One of two front legs on which a 30 kg underwater vehicle stands. Datum: the foot's axis at the sole; "ahead" is toward the bow.
- It bolts flat to the outer face of a side plate, by two M5 threads 190 mm up, 3 mm and 39 mm behind the axis. The plate's rail spans 178 to 202 mm up.
- Below it a round foot, 24 mm across at the top, ends 30 mm up. One M4 screw comes up through it on the axis and reaches 8 mm into the leg.
- A thruster's jet, 78 mm across, crosses square to the plate, 58 mm ahead and 121 mm up. Keep out of it.
- Load: 150 N down when the vehicle rocks on two feet, and 75 N sideways when it is dragged.
- The bow must stay light: at most 40 g a leg in water.
- Pool water. Two a year.

Weight in water settles the material. This leg has about 83 cm³; in acetal it weighs 34 g under water, in aluminium even a 20 mm strip with its screw tab weighs 60 g. It is cut by laser from 8 mm sheet, then drilled and tapped.

Acetal is soft, so the leg is a broad plate, 63 mm wide from the rail down to 38 mm above the sole. Held at the rail, it buckles at about 590 N against the 150 N asked. A straight strip 20 mm wide would buckle at about 190 N, too close.

All the extra width lies behind the foot's axis. The front edge is only 10 mm ahead of it, 9 mm clear of the jet. A 20 mm wide tab meets the foot, with the M4 thread in its edge.

Dragged at full load, it bends about 25 mm and sees (75 x 178 + 150 x 25) / 672 = 25 MPa.

The model, in CadQuery:

```python
"""Fore leg, drawn flat: x runs ahead, y up from the sole, z through the sheet. The foot's axis lies at x = 0, z = 4."""

import math
import cadquery as cq

PITCH = 0.7  # M4
TAP_DRILL = 3.3  # M4
CLEAR = 5.5  # M5
LOW_RAIL = (178, 202)
RAIL_Z = sum(LOW_RAIL) / 2
LEG_T = 8
LEG_W = 20
FORE_LEG_SCREWS = (-39, -3)
FOOT_H = 30


def tapped(m, grip):
    """A blind thread for a screw that goes grip deep."""
    thread = math.ceil(2 * (grip + 1.5 * PITCH)) / 2
    depth = thread + math.ceil(4 * PITCH) / 2
    return (
        cq.Workplane("XY")
        .polyline([
            (0, -0.2),
            (m / 2, -0.2),
            (m / 2, thread),
            (TAP_DRILL / 2, thread),
            (TAP_DRILL / 2, depth),
            (0, depth + 0.3 * TAP_DRILL),
        ])
        .close()
        .revolve(360, (0, 0), (0, 1))
    )


w, top = LEG_W / 2, LOW_RAIL[1]

piece = (
    cq.Workplane("XY")
    .polyline([(-w, FOOT_H), (w, FOOT_H), (w, top), (-53, top), (-53, 38), (-w, 38)])
    .close()
    .extrude(LEG_T)
    .edges("|Z and >Y").fillet(4)
    .edges(cq.selectors.NearestToPointSelector((-53, 38, LEG_T / 2))).fillet(8)
    .edges(cq.selectors.NearestToPointSelector((-w, 38, LEG_T / 2))).fillet(4)
    .faces(">Z").workplane(origin=(0, 0, LEG_T))
    .pushPoints([(x, RAIL_Z) for x in FORE_LEG_SCREWS])
    .hole(CLEAR)
)

result = piece.cut(tapped(4, 8).translate((0, FOOT_H, LEG_T / 2)))
```
